Two thermoelectric modules cool a small food box. This part gives their heat, about 90 W, to the air of two fans behind it.

Datum: midway between the modules, in the plane of their hot faces; z up, y to the rear.

- Modules: 40 x 40 mm at x ±55, z 0. M4 clamp screws come from the front at x ±13.75 and ±96.25, z 0.
- The wall in front has holes for M4 at x ±96.25, z −53 and 25.
- Fans: 92 mm square, 25 thick, centred at x ±55, z −25; M4 holes on an 82.5 mm square.
- Behind the fans comes a duct 16 mm deep, then a cover 72 mm from the datum.
- A wick from a drip tray ends at x 0, z −75, and should touch the part.
- A thermal cut-out, 12 mm high with an M4 stud, needs a seat on top, under a circuit board at z 51.
- Room in x: ±127.
- 1,000 a year.

Fins of one section, with air running along them, are an extrusion's natural shape, and 6063 extrudes thin and conducts well.

Clamps, wall screws and fans all fall on four lines, x ±13.75 and ±96.25. A solid rib, 8 mm wide, stands on each, and every M4 thread from front or rear goes into a rib. Between the ribs before each fan stand eleven 2 mm fins with 4.4 mm gaps, and two more in the middle.

The base is 204 x 5 mm. With fins it is 30 mm deep, which leaves 1 mm beyond fans and duct. Sawn 106 mm long, it reaches from the wick at z −75 to z 31, with the cut-out in a rib's upper end.

Fins and ribs offer 28 × 2 × 25 × 106 mm², or 0.15 m². At 30 W/m²K, 90 W warm them some 20 K above the air, which is to be tested.

The base is skimmed flat after sawing, since the modules need full contact.

The part in build123d (millimetres):

```python
"""Hot sink. Its base lies at y = 0 and its fins point to +y; the brief's datum lies at z = 525."""

from build123d import *

SMALL_TAP_DEPTH = 14
MODULE_X = 55
MODULE_Z = 525
FAN_PITCH = 82.5
FAN_Z = 500
SINK_W, SINK_H, SINK_BASE, FIN, FINS, RIB = 204, 30, 5, 2, 11, 8  # the modules' cold sink is cut from this profile too
RIBS_X = [s * MODULE_X + k * FAN_PITCH / 2 for s in (-1, 1) for k in (-1, 1)]
HOT_Z = (450, 556)
CLAMP_SCREWS = [(x, MODULE_Z) for x in RIBS_X]
CUT_OUT_STUD = 6
CUT_OUT_AT = (RIBS_X[2], 10)
SINK_SCREWS = [(x, z) for x in RIBS_X[::3] for z in (472, 550)]
SIDES = (-1, 1)


def grid(dx, dy, x=0, y=0):
    return [(x + i * dx / 2, y + j * dy / 2) for i in SIDES for j in SIDES]


def rod(d, start, way, length):
    return Solid.make_cylinder(d / 2, length, Plane(start, z_dir=way))


def holes(points, d, z0, z1):
    return [rod(d, (x, y, z0), (0, 0, 1), z1 - z0) for x, y in points]


FAN_SCREW_AT = [q for s in SIDES for q in grid(FAN_PITCH, FAN_PITCH, s * MODULE_X, FAN_Z)]


def sink_section():
    """The heat sink's extruded section: thin fins between four ribs that take the screws."""
    gap = (FAN_PITCH - RIB - FINS * FIN) / (FINS + 1)
    fins = [x + RIB / 2 + gap + FIN / 2 + k * (gap + FIN) for x in RIBS_X[::2] for k in range(FINS)] + [s * (2 * RIBS_X[2] - RIB + FIN) / 6 for s in SIDES]
    with BuildSketch() as s:
        Rectangle(SINK_W, SINK_BASE, align=(Align.CENTER, Align.MIN))
        for places, w in ((RIBS_X, RIB), (fins, FIN)):
            with Locations([(x, 0) for x in places]):
                Rectangle(w, SINK_H, align=(Align.CENTER, Align.MIN))
    return s.sketch


with BuildPart() as p:
    extrude(Plane.XY.offset(HOT_Z[0]) * sink_section(), HOT_Z[1] - HOT_Z[0])
    add([rod(4, (x, 0, z), (0, 1, 0), SMALL_TAP_DEPTH) for x, z in SINK_SCREWS + CLAMP_SCREWS], mode=Mode.SUBTRACT)
    add([rod(4, (x, SINK_H, z), (0, -1, 0), SMALL_TAP_DEPTH) for x, z in FAN_SCREW_AT], mode=Mode.SUBTRACT)
    add(holes([CUT_OUT_AT], 4, HOT_Z[1] - CUT_OUT_STUD - 3, HOT_Z[1]), mode=Mode.SUBTRACT)

result = p.part
```
